- Closes the channel in the top of a cylinder's slider, so that nothing falls on the moving band and roller inside.
- Heights are from the cylinder's mounting face.
- Channel: 68 mm long, 12.2 wide, floor at 29.4, open at both ends until the end caps go on.
- Undercuts along both walls: they begin at 30.7, slope out at 45° to 30.1, and reach 15 mm across at the floor.
- The load plate lies across the slider at 37 and must not touch this part.
- The band inside is 9 wide and reaches up to 31.9.
- It must not rattle at 1 m/s.
- 10,000 a year.

The undercuts allow a cover with no screws, so this is a sprung channel of 0.3 mm stainless 304, bent in a progressive die. Its top is drawn at 36.6 mm, 0.4 mm below the load plate, but with the legs free. When the undercuts bend the legs in, the top bows and its middle rises by about 0.15 mm, which leaves about 0.25 mm under the plate once the cover is in. A top drawn at 36.9 mm would clear the plate only while the legs are free, and then touch it by about 0.05 mm.

The legs are 12 mm apart outside and end in feet turned out at 45°, the same slope as the undercuts. The undercuts bend each leg in by 0.2 mm. The feet then press outward, and the slope wedges their toes down on the floor, so the cover is held both ways and can't rattle.

It slides in from one end. The feet's corners are clipped, 2 mm along and 0.8 mm across, to lead them in. At 67.8 mm it is 0.2 mm shorter than the channel, and the end caps keep it there. The legs stand well outside the 9 mm band.

The part in CadQuery (millimetres):

```python
"""Top cover. A sprung channel. Its feet press out against the yoke's undercuts, which wedge their toes down on the floor."""

from math import cos, radians, sin, tan
import cadquery as cq

SLIDER_L = 80
CAP_T = 6
YOKE_HALF = SLIDER_L / 2 - CAP_T
CHANNEL_W, CHANNEL_Z = 12.2, 29.4
CLIP_Z = 30.7
MOULDED_PLAY = 0.1  # a side
COVER_W, COVER_T, COVER_R, COVER_TOP = 12, 0.3, 0.4, 36.6  # the top's middle rises by about 0.15 when the legs are bent in
COVER_FOOT_ANGLE, COVER_SPRING = 45, 0.2  # its feet are drawn free; the undercuts bend each leg in by this
COVER_LEAD = (2, 0.8)  # clipped corners lead the feet in: along, and across
COVER_KNEE_Z = CLIP_Z + (CHANNEL_W - COVER_W) / 2 + COVER_SPRING
COVER_FOOT_L = (COVER_KNEE_Z - CHANNEL_Z - COVER_T * sin(radians(COVER_FOOT_ANGLE))) / cos(radians(COVER_FOOT_ANGLE))
X = cq.Vector(1, 0, 0)


def both_sides(half):
    return half + [(-y, *rest) for y, *rest in reversed(half) if y]


COVER_L = 2 * (YOKE_HALF - MOULDED_PLAY)

t, a, out = COVER_T, radians(COVER_FOOT_ANGLE), COVER_W / 2
toe = (out + COVER_FOOT_L * sin(a), COVER_KNEE_Z - COVER_FOOT_L * cos(a))

# a third number rounds that corner
corners = both_sides([(out, COVER_TOP, COVER_R + t), (out, COVER_KNEE_Z, COVER_R), toe, (toe[0] - t * cos(a), toe[1] - t * sin(a)),
                      (out - t, COVER_KNEE_Z - t * tan(a / 2), COVER_R + t), (out - t, COVER_TOP - t, COVER_R)])
cover = (
    cq.Workplane("YZ")
    .workplane(offset=-COVER_L / 2)
    .polyline([c[:2] for c in corners])
    .close()
    .extrude(COVER_L)
)
for r in (COVER_R, COVER_R + t):
    spots = [cq.Vector(0, *c[:2]) for c in corners if c[2:] == (r,)]
    cover = (
        cover.edges("|X")
        .filter(lambda e: any((e.Center() - spot).Length < 1e-3 for spot in spots))
        .fillet(r)
    )

for k in (-1, 1):
    up_the_foot = cq.Vector(0, -k * sin(a), cos(a))
    foot = cq.Plane(origin=(0, k * toe[0], toe[1]), xDir=X, normal=X.cross(up_the_foot))
    for end in (-COVER_L / 2, COVER_L / 2):
        clip = (
            cq.Workplane(foot)
            .polyline([(end, 0), (end, COVER_LEAD[1]), (end * (1 - 2 * COVER_LEAD[0] / COVER_L), 0)])
            .close()
            .extrude(t, both=True)
        )
        cover = cover.cut(clip)

result = cover
```
